The knee of a leg orthosis turns on a fixed axle. A bearing is needed between that axle and the hardened cam disc that swings round it.
- Axle: hardened stainless steel, 10.93 mm diameter.
- Disc: bore 12 mm, 8 mm long, with a 0.3 mm chamfer at the mouth. The bearing must stay fixed in it and not stand out at either face.
- Load: 4.6 kN at each step with the knee locked and still; up to 12.8 kN in a stumble. It swings through up to 95 degrees almost unloaded.
- Play on the axle: under 0.1 mm, or the wearer feels it.
- Greased, but sweat and rain reach it.
- Needed: 300 a year.

Between axle and disc there is only half a millimetre a side, so rolling bearings are out and this is a thin sleeve. The pressure is 4,600 / (11 x 8) = 52 MPa in walking and 145 in a stumble. A sleeve of plain plastic would creep under that. Steel-backed bushings with a thin PTFE liner would bear it, but at this size their wall is 1 mm, twice the room there is. Phosphor bronze takes the walking load and runs well on hardened steel with grease; the stumble load remains to be tested.

It is turned to 12.04 mm outside, a 0.04 press in the disc. So thin a wall closes in when pressed, so the bore is reamed again to 11.00 in place. That leaves 0.07 mm of play on the axle.

The length is the disc's full 8 mm, since every millimetre lowers the pressure. Its tolerance is +0/-0.1 mm, so that the sleeve doesn't stand out of the disc. One end tapers by 0.15 mm a side over 0.4 mm, so that the sleeve starts straight and doesn't shave.

CAD program (CadQuery, mm):

```python
"""Knee bushing."""

import cadquery as cq

BUSH_PRESS = 0.04
DISC_T = 8
AXLE_D = 11
BUSH_D = 12


def turned_from(*profile):
    """A round piece about Z, from the (radius, height) corners of its half section."""
    return cq.Workplane("XZ").polyline(profile).close().revolve(360, (0, 0), (0, 1))


length = DISC_T

inside, outside = AXLE_D / 2, (BUSH_D + BUSH_PRESS) / 2

result = turned_from((inside, 0), (outside - 0.15, 0), (outside, 0.4), (outside, length), (inside, length))
```
